Twisting a jack's handle lowers the car; this part passes the twist to the release valve. Distances are along its axis from the centre of a universal joint.

- The joint's cross is a 12 mm cube with a 7 mm pin, 19 mm long. The joint bends up to 45 degrees.
- The valve's body has an 11 mm bore from 34.5 to 39 mm, a 10 mm bore from 40.5 to 49.5 mm, and an M8 × 1 thread from there to 61.5 mm. A 7 mm bore follows.
- The valve's ball, 6 mm, has its near side at 70.9 mm when shut. Oil pushes it outwards with up to 550 N.
- A 2 mm stop pin crosses the body at 37.5 mm, 4.5 mm off the axis. It must limit opening to one turn, yet let the stem follow as the seat wears.
- Low-pressure oil must not leak out. Hand twist: up to 10 N·m.
- 4,000 a year.

Joint fork, seal, thread and tip are one piece, turned from 20 mm 42CrMo4 bar, bought quenched and tempered, with only the fork milled. Fewer joints mean less lost motion in the handle.

The fork's ears are 10 mm wide with a 12.3 mm gap for the cross. The slot is 18 mm deep, with its floor 13 mm from the joint's centre, so the other half of the joint has room to bend.

A waist 6.6 mm thick and 4.5 mm long passes the stop pin. It leaves 1 mm for opening, one turn of the thread, and 1.5 mm in reserve for a worn seat. The O-ring lies just beyond, in the 10 mm bore.

The M8 × 1 thread is fine enough to lock itself against the ball's 550 N. The tip is flat, so the ball centres itself on its seat. The thinnest section that carries the twist, a 6.5 mm neck just before the thread, sees about 185 MPa at 10 N·m with the joint straight. Bent 45 degrees, the joint can raise the hand's 10 N·m to 10 / cos 45° = 14.1 N·m at the stem, and the neck then sees about 260 MPa. C45 bar yields in shear at about 180 MPa normalised and 240 MPa cold-drawn, too little for this neck, and the thread's 6.8 mm root leaves hardly any room for a thicker one. So the steel is 42CrMo4, quenched and tempered, which bears over 400 MPa. Zinc plating protects the exposed fork. Hydrogen from the plating can make steel this strong brittle, so the stem is baked straight afterwards.

The part in CadQuery (millimetres):

```python
"""Release stem."""

import math
import cadquery as cq

CORD_GROOVE = 2.4
CORD_DEPTH = 1.45
PASSAGE = 3
SLOPE_GAP = 59.5
BODY_TOP = -25
STEM_D = 10
STEM_LAND = -10
STEM_THREAD = 2
SEAT_AT = 17
RELEASE_BALL = 6
STEM_OPEN, STEM_SPARE, STOP_PIN_D, STOP_PIN_OFF, STOP_PIN_AT = 1, 1.5, 2, 4.5, -22  # the stem's travel, and its reserve as the seat beds in
FORK_D = 20
FORK_L = 19
FORK_EAR = 10
FORK_GAP = 12.3
FORK_SLOT = 13
FORK_R = 4
TRUNNION_PIN = 7


def ball_rise(ball, edge):
    """From a ball's middle to a round edge that touches it."""
    return math.sqrt(ball**2 - edge**2) / 2


RELEASE_AT = SEAT_AT - ball_rise(RELEASE_BALL, PASSAGE)


def section(*corners):
    """Half section about Z through (diameter, z) corners."""
    return cq.Workplane("XZ").polyline([(d / 2, z) for d, z in corners]).close()


def stepped(z, *steps):
    """Half section of a shaft or bore that starts at z: (diameter, to z) for each step."""
    starts = [z] + [end for _, end in steps]
    return section((0, z), *[corner for (d, end), start in zip(steps, starts) for corner in ((d, start), (d, end))], (0, starts[-1]))


def fork(eye):
    """One fork of the universal joint: its pin lies along Y, its shank goes along +Z."""
    ear = FORK_EAR / 2
    outline = (
        cq.Workplane("XZ")
        .moveTo(FORK_R - ear, -ear)
        .lineTo(ear - FORK_R, -ear)
        .tangentArcPoint((ear, FORK_R - ear), relative=False)
        .lineTo(ear, FORK_SLOT - FORK_R)
        .tangentArcPoint((ear + FORK_R, FORK_SLOT), relative=False)
        .lineTo(FORK_D, FORK_SLOT)
        .lineTo(FORK_D, FORK_L)
        .lineTo(-FORK_D, FORK_L)
        .lineTo(-FORK_D, FORK_SLOT)
        .lineTo(-ear - FORK_R, FORK_SLOT)
        .tangentArcPoint((-ear, FORK_SLOT - FORK_R), relative=False)
        .lineTo(-ear, FORK_R - ear)
        .tangentArcPoint((FORK_R - ear, -ear), relative=False)
        .close()
        .moveTo(0, 0)
        .circle(eye / 2)
        .extrude(FORK_D, both=True)
    )
    return (
        cq.Workplane("XY", origin=(0, 0, -ear))
        .circle(FORK_D / 2)
        .extrude(FORK_L + ear)
        .intersect(outline)
        .cut(cq.Workplane("XY").box(FORK_D, FORK_GAP, 2 * FORK_SLOT))
    )


STEM_SHANK, STEM_SEAL = SLOPE_GAP + BODY_TOP - STEM_SPARE - 1, SLOPE_GAP + STOP_PIN_AT + 5
STEM_WAIST, STEM_WAIST_D = [SLOPE_GAP + STOP_PIN_AT + s * (STOP_PIN_D / 2 + room) for s, room in ((-1, STEM_SPARE), (1, STEM_OPEN))], 2 * STOP_PIN_OFF - STOP_PIN_D - 0.4
STEM_THREADED = (SLOPE_GAP + STEM_LAND + 0.5, SLOPE_GAP + STEM_THREAD - 2.5)

land, (start, end) = STEM_D - 0.12, STEM_THREADED
shaft = stepped(
    FORK_L,
    (STEM_D + 2, STEM_SHANK),
    (land, STEM_WAIST[0]),
    (STEM_WAIST_D, STEM_WAIST[1]),
    (land, STEM_SEAL),
    (STEM_D - 2 * CORD_DEPTH, STEM_SEAL + CORD_GROOVE),
    (land, start - 2.5),
    (6.5, start),  # the thinnest section under the twist; it needs 42CrMo4, quenched and tempered
    (8, end),
    (RELEASE_BALL, SLOPE_GAP + RELEASE_AT - RELEASE_BALL / 2),
).revolve(360, (0, 0, 0), (0, 1, 0))
stem = fork(TRUNNION_PIN).union(shaft)

result = stem
```
